Lamp brightness is set with a thumb wheel that peeps out of the microscope's right side. It sits on a rheostat's upright shaft and turns 270 degrees against about 20 N mm.

Heights are from the bench, other sizes from the shaft's axis. The shaft is 6 mm, with a flat 1.5 mm off centre, and ends at 10.5 mm; the flat reaches up to 18 mm. The rheostat's threaded neck begins at 19.5 mm. A rib under the shaft tops out at 9.5 mm and stops the wheel from dropping off. The side wall's outer face is 25 mm from the axis, and its opening is 43 mm wide, from 9.2 to 18 mm high. On the inboard side a steel bracket stands 32 mm away.

The circuit is 6 V, but the rheostat sheds up to 8 W just above, so use a V-0 material. Fingers may carry 70% ethanol. Make 20,000 a year.

The wheel must reach a thumb through the wall, yet clear a bracket 32 mm behind its axis. At 60 mm across it stands 5 mm out of the wall and keeps 2 mm from the bracket. Turning it takes 20/30 = 0.7 N at the rim.

It is moulded in flame-retardant, glass-filled PBT because the rheostat sheds up to 8 W close above. The web is 2 mm thick, the hub's wall about 2 mm except at the flat, and the rim 2.5 mm less the 0.5 mm flutes, so the sections cool evenly. Sixty flutes give the thumb grip, and they lean 2 degrees to leave the mould.

The D-shaped bore is 5.99 mm, a press of 0.01 mm on the shaft. That only takes up play: the flat carries the torque, and the rib below keeps the wheel on. The hub is 8 mm long, so it covers the full 7.5 mm of the flat and still stays 1.5 mm below the rheostat's neck.

The model, in build123d:

```python
"""Dimmer wheel. z runs up the shaft's axis from the wheel's underside, which is 10 mm above the bench."""

from math import cos, radians, sin
from build123d import *

UP, DOWN, FRONT, BACK, RIGHT, LEFT = (Vector(v) for v in ((0, 0, 1), (0, 0, -1), (1, 0, 0), (-1, 0, 0), (0, 1, 0), (0, -1, 0)))
WHEEL_D = 60
WHEEL_H = 6
WHEEL_BORE = 5.99  # a light press on the 6 mm D shaft, whose flat takes the torque


def turned(outside, bore):
    ends = [(0, outside[-1][1]), (0, bore[-1][1] if bore else outside[0][1])] if not bore or bore[-1][1] < outside[-1][1] else []
    with BuildPart() as body:
        with BuildSketch(Plane.XZ):
            Polygon(*[(d / 2, z) for d, z in [*outside, *ends, *bore[::-1]]], align=None)
        revolve(axis=Axis.Z)
    return body.part


def flutes(count, d, radius, z, lean):
    """Round grooves of a grip; they start at radius and lean inward toward z[1]."""
    way = Vector(-sin(radians(lean)), 0, cos(radians(lean)) * (1 if z[1] > z[0] else -1))
    flute = Solid.make_cylinder(d / 2, abs(z[1] - z[0]), Plane((radius, 0, z[0]), RIGHT, way))
    return [Rot(0, 0, (k + 0.5) * 360 / count) * flute for k in range(count)]


def d_shape(d, flat):
    with BuildSketch() as shape:
        Circle(d / 2)
        split(bisect_by=Plane.YZ.offset(flat), keep=Keep.BOTTOM)
    return shape.sketch


with BuildPart() as wheel:
    add(turned([(WHEEL_D - 0.4, 0), (WHEEL_D, WHEEL_H), (WHEEL_D - 5, WHEEL_H), (WHEEL_D - 5.4, 2), (10.4, 2), (10, 8)], []))
    add(flutes(60, 2, WHEEL_D / 2 + 0.5, (WHEEL_H + 1, -1), 2), mode=Mode.SUBTRACT)
    with BuildSketch():
        add(d_shape(WHEEL_BORE, 1.5))
    extrude(amount=8, mode=Mode.SUBTRACT)

result = wheel.part
```
